The floor closes the underside of a 600 mm square wall cabinet and lets in nine cables through M32 glands at 50 mm pitch, in plant rooms that are hosed down (IP66); 1,000 are needed a year. Measured from the cabinet's rear face and its centre, it meets side walls 597 mm apart inside and a back whose front face lies at 1.5 mm, joined by a 1.5 mm inside radius, and it carries on their front gutter: inward at 189 mm to a neck 279 mm from the centre, forward, then out to 287 mm, where the lip's face at 204.5 mm presses the door's foam. From below, ten 4.2 mm tapping screws, at 0, ±130 and ±260 mm in rows at 14 and 110 mm, draw up a gland plate on a gasket with a 510 × 80 mm opening centred at 62 mm.

The door's foam needs an unbroken lip all round, so the floor has to repeat the side walls' gutter exactly. I cut it from 1.5 mm DC01 by laser and give the front edge three 90° bends, all with a 1.5 mm inside radius. The gutter's ends are mitred at 45° to meet those of the sides in a weld seam. The two rear corners are cut off by 1.5 mm, because the radius between back and sides would otherwise hold the floor away.

Nine glands take 9 × 50 = 450 mm, so the 510 mm opening leaves 30 mm at each end. The fitter can shift his holes within that.

The ten pilot holes are 3.3 mm, and the 4.2 mm screws cut their own thread in the sheet. No nuts are needed inside. Powder coating follows welding, so that it covers the seams and the cut edges too.

The model, in CadQuery:

```python
"""Floor."""

import cadquery as cq

size = 600
body_d = 189
half = size / 2
wall, bend_r = 1.5, 1.5
opening, lip_edge, lip_z = 279, 287, 204.5  # the gutter: from the centre to its neck and its lip's edge; the lip's face
gland_l, gland_w, gland_z, gland_r = 510, 80, 62, 6
gland_rim = 16
gland_pilot = 3.3
gland_screws = [(x, s * (gland_w + gland_rim) / 2) for s in (-1, 1) for x in (-260, -130, 0, 130, 260)]

# The front edge of a wall, folded in, forward and out again.
r, outer = bend_r, bend_r + wall
part = (
    cq.Workplane("YZ", origin=(wall - half, 0, 0))
    .moveTo(-half, wall)
    .lineTo(-half, body_d - outer)
    .tangentArcPoint((outer, outer))
    .lineTo(-opening - wall - r, body_d)
    .tangentArcPoint((r, r))
    .lineTo(-opening - wall, lip_z - wall - r)
    .tangentArcPoint((-r, r))
    .lineTo(-lip_edge, lip_z - wall)
    .lineTo(-lip_edge, lip_z)
    .lineTo(-opening - outer, lip_z)
    .tangentArcPoint((outer, -outer))
    .lineTo(-opening, body_d - wall + outer)
    .tangentArcPoint((-outer, -outer))
    .lineTo(wall + r - half, body_d - wall)
    .tangentArcPoint((-r, -r))
    .lineTo(wall - half, wall)
    .close()
    .extrude(size - 2 * wall)
)

mitre_in, mitre_out = opening + bend_r + wall, half - bend_r - wall

# mitred to the side walls' gutters
mitre = [(opening, opening), (opening, mitre_in), (mitre_in, mitre_in), (mitre_out, mitre_out), (mitre_out, half), (half, half), (half, opening)]
corner = [(half - wall, wall), (half - wall, wall + bend_r), (mitre_out, wall)]
mitre_z = body_d - bend_r - wall
for s in (1, -1):
    part = part.cut(
        cq.Workplane("XY", origin=(0, 0, mitre_z))
        .polyline([(s * x, -y) for x, y in mitre])
        .close()
        .extrude(lip_z - mitre_z)
    )
    part = part.cut(
        cq.Workplane("XZ")
        .polyline([(s * x, z) for x, z in corner])
        .close()
        .extrude(half, both=True)
    )

gland = cq.Workplane("XZ", origin=(0, -half, gland_z))
part = part.cut(gland.rect(gland_l, gland_w).extrude(-wall).edges("|Y").fillet(gland_r))
part = part.cut(gland.pushPoints(gland_screws).circle(gland_pilot / 2).extrude(-wall))

result = part
```
